- Turns the line of a robot arm through a right angle, from the elbow joint's output into the forearm tube, with the cables inside.
- Datum: centre of the output face, z along the joint's axis towards the joint, x along the forearm. The forearm's axis lies at z −58; its tube starts at x 58.
- Output flange, Ø90 housing behind it: spigot Ø83, 4 long, with a 1 mm O-ring round its end that seals in the recess; twelve M3 on Ø76 at 6° and every 30°, 7 mm into the thread; Ø3 dowel on Ø64 at 86°; hub screw heads up to Ø40 reach z −5.5.
- Forearm tube, Ø81: spigot Ø75, 4 long, with the same kind of O-ring; eight M4 on Ø54 from 22.5°, 8 mm into the thread; Ø3 dowel on Ø54 towards +y.
- Peak moment 113 Nm about the joint's axis.
- Hose water, people close by: no sharp edges.
- 300 a year.

This is a hollow bend with two precise faces. Milled from a block it would be mostly chips, and 300 a year doesn't pay for a metal die. I have it sand cast in A356 with one core, heat treated, and milled only at the two faces.

The body is a Ø90 barrel with a domed back and a neck that tapers to the forearm's Ø81, blended with 5 mm. The walls are 4 mm, for the sake of casting: at the thin end of the neck 113 Nm gives only 113 000 / 17 750 = 6.4 MPa.

Both faces have a recess 4 mm deep for the spigot and an 8 mm plate behind it. That gives the M4 screws their full 8 mm of thread and the M3 their 7. The openings, Ø54 and Ø44, clear the hub's screw heads and let the plugged cables through.

CAD program (build123d, mm):

```python
"""Elbow."""

import math
from collections import namedtuple
from types import SimpleNamespace
from build123d import *

FOREARM = 248
PINCH = 0.3  # left open beside an inner ring, so that the screws clamp it even when it is 0.075 narrow and both depths are 0.05 off
EDGE = 0.4  # broken edge and lead-in
PITCH = {2: 0.4, 2.5: 0.45, 3: 0.5, 4: 0.7, 5: 0.8, 6: 1}
TAP_DRILL = {2: 1.6, 2.5: 2.05, 3: 2.5, 4: 3.3, 5: 4.2, 6: 5}
DOWEL_D, DOWEL_L, DOWEL_HOLE, DOWEL_ANGLE = 3, 8, 4.5, 90
EASY = DOWEL_D + 0.02
Screws = namedtuple("Screws", "m length pcd count first")  # a circle of screws; first: the angle of the first
Holes = namedtuple("Holes", "name places z up d depth kind extra mouth", defaults=("drill", None, 0))  # up: the way their mouths look; mouth: its chamfer
BLEND, NECK_STEP = 5, 0.5  # the neck is that much slimmer than the barrel
ELBOW_WALL = 4
RECESS, NECK_PLATE, FLANGE_TAP, LINK_TAP = 4, 8, 9, 11  # the face on every neck
SEAL_H = 2
CUP_Z = 19.5
COVER_PILOT = 4
COVER_T = 7
SPLINE_GRIP = 11.3
CLIP_LAND = 1.1
CLIP_GROOVE = 0.7
CAM_PILOT = 3
SEAL_COLLAR = 7
FRONT_W = 7
COLLAR = 1.7
REAR_LIP = 1
WASHER_GAP = 0.5
WINDING_GAP = 1
BRAKE_RECESS = 1
BRAKE_T = 13
ENCODER_GAP, MOTOR_RING_T, HEAD_T, OUTPUT_RING_T, FOOT_OF_HEAD = 0.5, 2.5, 4, 2, 4.8
RIM_LAND = 1.2
PILLARS = Screws(2.5, 26, 55, 3, 60)


class Size(SimpleNamespace):
    """One joint size, with the heights of its stack worked out from the output to the cap."""

    def __init__(s, **sizes):
        super().__init__(**sizes)
        s.rim_z, s.gasket = s.length - s.cap_h, s.d - 2 * RIM_LAND
        s.neck_d, s.seal = s.d - NECK_STEP, s.spigot + 2 * SEAL_H
        s.neck = Pos(s.neck_len, 0, s.neck_z) * Rot(0, 90, 0)
        s.access = s.flange_screws._replace(first=s.access_angle)
        s.clamp_z = CUP_Z + s.boss_t
        s.cover_z = s.ring_z + s.ring_w
        s.can_z = s.cover_z + COVER_T
        s.ring_seat = s.ring_z + SPLINE_GRIP
        s.recess_z = s.cover_z + COVER_PILOT + PINCH
        s.front_z = s.recess_z + CLIP_LAND + CLIP_GROOVE
        s.shaft_z = s.front_z - CAM_PILOT
        s.cam_z = s.ring_z - 0.5
        s.track_z = s.cam_z - SEAL_COLLAR
        s.rotor_z = s.front_z + FRONT_W + COLLAR
        s.winding_z = s.rotor_z + s.stack + s.end_turn
        s.floor_z = s.winding_z + WINDING_GAP
        s.brake_z = s.floor_z + s.floor
        s.rear_z = s.brake_z - REAR_LIP - WASHER_GAP - s.rear[2]
        s.can_top = s.brake_z + BRAKE_RECESS
        s.encoder_z = s.brake_z + BRAKE_T + ENCODER_GAP
        s.shaft_top = s.encoder_z + MOTOR_RING_T
        s.head_z, s.head = s.shaft_top + ENCODER_GAP, s.brake_screws.pcd + FOOT_OF_HEAD
        s.tube_top = s.head_z + HEAD_T + ENCODER_GAP + OUTPUT_RING_T
        s.board_z = s.can_top + PILLARS.length


LARGE = Size(
    name="Large", d=90, length=136, cap_h=22, cap_flat=77, cap_bevel=3.5, neck_z=58, neck_len=58, cap_screws=Screws(3, 25, 82, 4, 20),
    spigot=83, neck_hole=54, flange_screws=Screws(3, 14, 76, 12, 10), link_screws=Screws(4, 20, 64, 8, 22.5), access_d=6.5, access_angle=5,
    mouth=84.5, gear_seat=72, rim=75, mouth_screws=Screws(3, 16, 78, 12, 15.5), bearing_screws=Screws(2.5, 8, 78, 3, 25), mouth_dowel=55,
    main=(40, 65), hub_screws=Screws(4, 20, 33, 8, 0), hub_pins=Screws(DOWEL_D, DOWEL_L, 34, 2, 22.5),
    gear=20, ratio=120, boss=32, boss_bore=16, boss_t=3, clamp=34, cup=51, ring=70, ring_pilot=54, ring_z=41, ring_w=7.5,  # cup set size 20
    cup_screws=Screws(5, 14, 24, 8, 22.5), ring_screws=Screws(3, 20, 62, 12, 0), cam_screws=Screws(2.5, 16, 19.5, 4, 45),
    stator=60, stator_bore=38, stack=22, end_turn=4, winding_bore=44, rotor_seat=24, lead_r=26.5,
    shaft_bore=14, front=(25, 37, 7), rear=(20, 32, 7), square=18, journal=17,
    tube=13, tube_bore=11, tube_seal=26, tail=(12, 18, HEAD_T), bunch=3.2, grip=4, pairs=2,
    can=70, floor=6.5, can_screws=Screws(3, 45, 65, 4, 45), brake=50, brake_screws=Screws(2.5, 25, 44, 3, 60),
    rated=64, peak=113, speed=150)  # the gear's limits for mean and repeated peak torque; the motor gives 0.95 x 120 x 0.7 = 80
SMALL = Size(
    name="Small", d=82, length=120, cap_h=15, cap_flat=72, cap_bevel=2.5, neck_z=56, neck_len=54, cap_screws=Screws(3, 16, 74, 4, 45),
    spigot=75, neck_hole=44, flange_screws=Screws(3, 14, 68, 6, -1.5), link_screws=Screws(4, 20, 54, 8, 22.5), access_d=7.4, access_angle=30,
    mouth=76.5, gear_seat=64, rim=67, mouth_screws=Screws(3, 16, 70, 6, 0), bearing_screws=Screws(2.5, 8, 70, 3, 45), mouth_dowel=75,
    main=(30, 55), hub_screws=Screws(4, 20, 23, 4, 0), hub_pins=Screws(DOWEL_D, DOWEL_L, 24, 2, 45),
    gear=14, ratio=100, boss=23, boss_bore=11, boss_t=2.4, clamp=24.5, cup=35.6, ring=50, ring_pilot=38, ring_z=37, ring_w=6,  # cup set size 14
    cup_screws=Screws(3, 12, 17, 8, 22.5), ring_screws=Screws(3, 20, 44, 6, 0), cam_screws=Screws(2, 16, 16, 4, 45),
    stator=50, stator_bore=31, stack=13, end_turn=3.5, winding_bore=37, rotor_seat=19.5, lead_r=23,
    shaft_bore=12, front=(20, 32, 7), rear=(17, 26, 5), square=15, journal=14,
    tube=11, tube_bore=9, tube_seal=22, tail=(10, 15, HEAD_T), bunch=2.3, grip=3, pairs=1,
    can=60, floor=5.5, can_screws=Screws(3, 35, 55, 4, 45), brake=38, brake_screws=Screws(2.5, 25, 32, 3, 60),
    rated=14, peak=34, speed=180)  # the gear's limits; the motor gives 0.38 x 100 x 0.65 = 25
Link = namedtuple("Link", "name size d bore length radial_count")
ELBOW_NECK, ELBOW_ROOT = 58, 89
ELBOW_FACE = Rot(0, 0, -4)  # turned so that its threads lie under the access holes of the joint
LOWER = Link("Forearm", SMALL, 81, 73, FOREARM - ELBOW_NECK - SMALL.neck_len, 8)
ELBOW_EXIT = Pos(ELBOW_NECK, 0, -LARGE.neck_z) * Rot(0, 90, 0)


def outline(corners):
    """The (radius, z) points of a turned section from its corners (diameter, z, chamfer)."""
    points, out = [Vector(c[0] / 2, c[1]) for c in corners], []
    for k, corner in enumerate(corners):
        here, sides = points[k], (points[k - 1], points[(k + 1) % len(points)])
        out += [here + (side - here).normalized() * corner[2] for side in sides] if corner[2:] else [here]
    return [(p.X, p.Y) for p in out]


def section(corners, plane=Plane.XZ):
    with BuildSketch(plane) as sketch:
        Polygon(*outline(corners), align=None)
    return sketch.sketch


def polar(radius, angle):
    return radius * math.cos(math.radians(angle)), radius * math.sin(math.radians(angle))


def places(circle):
    return [polar(circle.pcd / 2, circle.first + 360 * k / circle.count) for k in range(circle.count)]


def tapped(name, circle, z, up, depth):
    """Threads of that depth, drilled four pitches deeper."""
    return Holes(name, places(circle), z, up, circle.m, depth, "tap", depth + 4 * PITCH[circle.m])


def reamed(name, spots, z, up, d, depth=DOWEL_HOLE):
    return Holes(name, spots, z, up, d, depth, "ream", (round(d) - 0.2, depth + 0.6))


def dowel_hole(s, up, d):
    return reamed("dowel", [polar(s.link_screws.pcd / 2, DOWEL_ANGLE)], -RECESS, up, d)


def drill(groups, face=Location()):
    """Cuts groups of holes into the piece that is being built."""
    for h in groups:
        steps = [(h.d, h.depth)]
        if h.extra:
            steps.append((TAP_DRILL[h.d], h.extra) if h.kind == "tap" else h.extra)
        with Locations(*[face * Pos(x, y, h.z) * Rot(90 - 90 * h.up, 0, 0) for x, y in h.places]):
            for d, depth in steps:
                Cylinder(d / 2, depth, align=(Align.CENTER, Align.CENTER, Align.MAX), mode=Mode.SUBTRACT)
            if h.mouth:
                Cone(0, h.d / 2 + h.mouth, h.d / 2 + h.mouth, align=(Align.CENTER, Align.CENTER, Align.MAX), mode=Mode.SUBTRACT)


def recess_corners(s, bore=None):
    """From the mouth of the recess to its cable hole."""
    return [(s.spigot, 0, EDGE), (s.spigot, -RECESS), (bore or s.neck_hole, -RECESS, EDGE)]


def face_holes(s, *circles):
    depth = {"flange": FLANGE_TAP, "link": LINK_TAP}
    return [*(tapped("screws of the " + what, getattr(s, what + "_screws"), -RECESS, 1, depth[what]) for what in circles), dowel_hole(s, 1, EASY)]


def cut_face(s, face, *circles):
    back = -RECESS - NECK_PLATE - 1
    corners = [(0, 1), (s.spigot + 2 * EDGE, 1), (s.spigot + 2 * EDGE, 0), (s.spigot, -EDGE), *recess_corners(s)[1:], (s.neck_hole, back), (0, back)]
    revolve(section(corners, Plane(face * Plane.XZ.location)), Axis(face), mode=Mode.SUBTRACT)
    drill(face_holes(s, *circles), face)


def elbow_body(wall=0, stock=0):
    """A barrel with a tapering neck; with wall, the room inside it. Its back is a dome."""
    inset = (RECESS + NECK_PLATE) * bool(wall) - stock
    r, root, end = LARGE.d / 2 - wall, ELBOW_ROOT / 2 - wall, LOWER.d / 2 - wall
    with BuildPart() as body:
        with BuildSketch(Plane((0, 0, 0), (-1, 0, 0), (0, 1, 0))):
            with BuildLine():
                Polyline((0, -LARGE.neck_z - r), (0, -inset), (r, -inset), (r, -LARGE.neck_z))
                RadiusArc((r, -LARGE.neck_z), (0, -LARGE.neck_z - r), r)
            make_face()
        revolve(axis=Axis.Z)
        with Locations(Plane((0, 0, -LARGE.neck_z), (0, 0, 1), (1, 0, 0))):
            length = ELBOW_NECK - inset
            Cone(root, root + (end - root) * length / ELBOW_NECK, length, align=(Align.CENTER, Align.CENTER, Align.MIN))
        ends = [e for f in body.faces().filter_by(GeomType.PLANE) for e in f.edges()]
        if wall:
            fillet(ends, 1.5)
        else:
            cone = body.faces().filter_by(GeomType.CONE)[0]
            fillet([e for e in cone.edges() if e not in ends and e.geom_type != GeomType.LINE], BLEND)
    return body.part


with BuildPart() as elbow:
    add(elbow_body())
    chamfer([e for f in elbow.faces().filter_by(GeomType.PLANE) for e in f.edges()], EDGE)
    add(elbow_body(ELBOW_WALL), mode=Mode.SUBTRACT)
    cut_face(LARGE, ELBOW_FACE, "flange")
    cut_face(SMALL, ELBOW_EXIT, "link")

result = elbow.part
```
